A centrifuge's lid hook turns on a post that is fixed at its front end only, by an M6 thread, and this part must support the free rear end, 7.94 mm across for 4 mm behind the hook, when the lid is forced up with an estimated 4 kN. From the post's axis and the hook's rear face, the post's front support is 18 mm forward, and a level flange to fix to lies 48 mm up, with M5 screws coming down through it 38 mm left and 24 mm right, 9 mm forward; a guard ring stands 15 mm behind. The lid's strike, 4 mm thick and reaching from 14 mm in front to 6 mm behind, comes down to 26 mm above the axis, and must be stopped before 25.6 mm, where it would crush a switch; 800 a year.

Held at the front alone, the post would put 4 kN x 16 mm = 64 N m on an M6 thread, which would break it. A second support close behind the hook removes this bending and takes most of the load, about 3.3 kN.

An angle of 2 mm DC01, laser-cut, bent once and zinc plated, does this. Its wall stands 0.4 mm behind the hook, and its flange goes under the existing one. The pull presses both flanges upwards, so it does not load the screws. Clinch nuts take these, so no loose nut has to be held under the deck.

The post enters an 8.3 mm hole, loose enough to slip over its end. The sheet bears 3,300 / (7.94 x 2) = 208 MPa there. This is near the yield of such steel, so a pull test must confirm it.

A 12 mm notch lets the strike down with 4 mm on each side. Its floor lies 25.8 mm above the post's axis: 0.2 mm below the strike's normal place, and 0.2 mm before the switch bottoms.

The model, in build123d:

```python
"""Lock cheek. Carries the free end of the hook's post. The floor of its notch stops the strike before the lid switch bottoms.

Drawn in its place in the centrifuge: the post's axis lies at x = 88, z = 264, and the hook's rear face at y = 142; x runs to the right, y to the rear and z up."""

from build123d import *

CUT = Mode.SUBTRACT
SHEET = 2
DECK_Z = 316
CLINCH_HOLE = {4: 5.4, 5: 6.4}
CX = 88
STRIKE_END = 290
STRIKE_BAR = 6
LOCK_SCREWS = [(CX - 38, 133), (CX + 24, 133)]
LOCK_Y, HOOK_Y, HOOK_T, HOOK_R = 122, 138, 4, 32
CHEEK_Y, ANVIL_Z = HOOK_Y + HOOK_T + 0.4, STRIKE_END - 0.2
HOOK_Z = STRIKE_END + STRIKE_BAR - HOOK_R
MID = SHEET / 2
CHEEK_FOLD = (Plane.YZ.offset(CX - 7), [(CHEEK_Y + MID, HOOK_Z - 12), (CHEEK_Y + MID, DECK_Z - 5 * MID), (LOCK_Y + 3.8, DECK_Z - 5 * MID)], SHEET)


def block(x, y, z):
    """A box between three pairs of limits."""
    return Solid.make_box(x[1] - x[0], y[1] - y[0], z[1] - z[0], Plane((x[0], y[0], z[0])))


def rods(d, z0, z1, points=((0, 0),), plane=Plane.XY, d1=None):
    """Cylinders, or cones from d to d1, that stand square to a plane at points of it."""
    seats = [Plane(plane.from_local_coords((x, y, z0)), plane.x_dir, plane.z_dir) for x, y, *_ in points]
    return [Solid.make_cone(d / 2, d1 / 2, z1 - z0, s) if d1 else Solid.make_cylinder(d / 2, z1 - z0, s) for s in seats]


def folded(plane, line, t, width):
    """A strip of sheet, folded along its middle line."""
    with BuildLine() as middle:
        FilletPolyline(*line, radius=1.5 * t)
    halves = [Face(middle.wire().offset_2d(t / 2, side=side)) for side in (Side.LEFT, Side.RIGHT)]
    with BuildPart() as strip:
        with BuildSketch(plane):
            add([half if half.normal_at().Z > 0 else -half for half in halves])
        extrude(amount=width / 2, both=True)
    return strip.part


with BuildPart() as cheek:
    add(folded(*CHEEK_FOLD, 84))
    add(block((CX - 6, CX + 6), (LOCK_Y, 150), (ANVIL_Z, DECK_Z)), mode=CUT)
    add(rods(CLINCH_HOLE[5], ANVIL_Z, DECK_Z, LOCK_SCREWS) + rods(8.3, -SHEET, 0, [(CX, HOOK_Z)], Plane.XZ.offset(-CHEEK_Y)), mode=CUT)

result = cheek.part
```
